- The surface a drummer sits on. Datum: the underside of the seat board.
- It lies on a foam pad 339 mm across at the top. The pad's centre is 99 mm above the datum, its top falls 5 mm toward the rim, and the rim is rounded to 11 mm.
- Below the rim it is sewn to a separate side band. The band's folded upper edge stands 83 mm above the datum, with its inner face on a 170.5 mm radius; the seam needs at least 5 mm of overlap.
- It has to give with the foam under 1,100 N, stand rubbing and sweat, and wipe clean.
- No seam where the player sits.
- 20,000 a year.

Upholstery vinyl, soft PVC on a knitted back, wipes clean and stretches with the foam. At 1 mm thick it can be drawn over the pad's rounded rim from a flat cut disc, so the sitting surface is one piece without a seam.

The skirt runs down to 77 mm above the board's underside. That puts 6 mm of it behind the side band for the stitching, and places the seam on the upright side, 17 mm below the seat's highest point and away from the thighs.

I keep the skirt that short on purpose. The further a flat disc is pulled down a side, the more surplus cloth it has to lose around the rim, and the more it wrinkles. The skirt is 341 mm across and fits just inside the band.

The model, in CadQuery:

```python
"""Cover top."""

import cadquery as cq

SEAT_D, SEAT_H, SEAM_H, SEAT_EDGE = 345, 100, 83, 12
SEAT_CROWN, CROWN_FLAT, CROWN_R = 5, 90, 2000
COVER_T = 1
SEAM_LAP = 6
BOARD_T = 18
BOARD_R = SEAT_D / 2 - COVER_T


def cushion(inset, start):
    """The body under the cover's top, set in by inset, upward from start (radius, height)."""
    r, top = BOARD_R - COVER_T - inset, SEAT_H - inset
    corners = [(0, start[1]), start, (r, SEAM_H - SEAM_LAP), (r, top - SEAT_CROWN), (CROWN_FLAT, top), (0, top)]
    half = (
        cq.Sketch()
        .polygon([*dict.fromkeys(corners), corners[0]])
        .vertices(cq.selectors.NearestToPointSelector((*corners[3], 0)))
        .fillet(SEAT_EDGE - inset)
        .reset()
        .vertices(cq.selectors.NearestToPointSelector((*corners[4], 0)))
        .fillet(CROWN_R)
        .reset()
    )
    return cq.Workplane("XZ").placeSketch(half).revolve(360, (0, 0, 0), (0, 1, 0))


def make_foam():
    return cushion(COVER_T, (BOARD_R, BOARD_T))


result = cushion(0, (BOARD_R - COVER_T, SEAM_H - SEAM_LAP)).cut(make_foam())
```
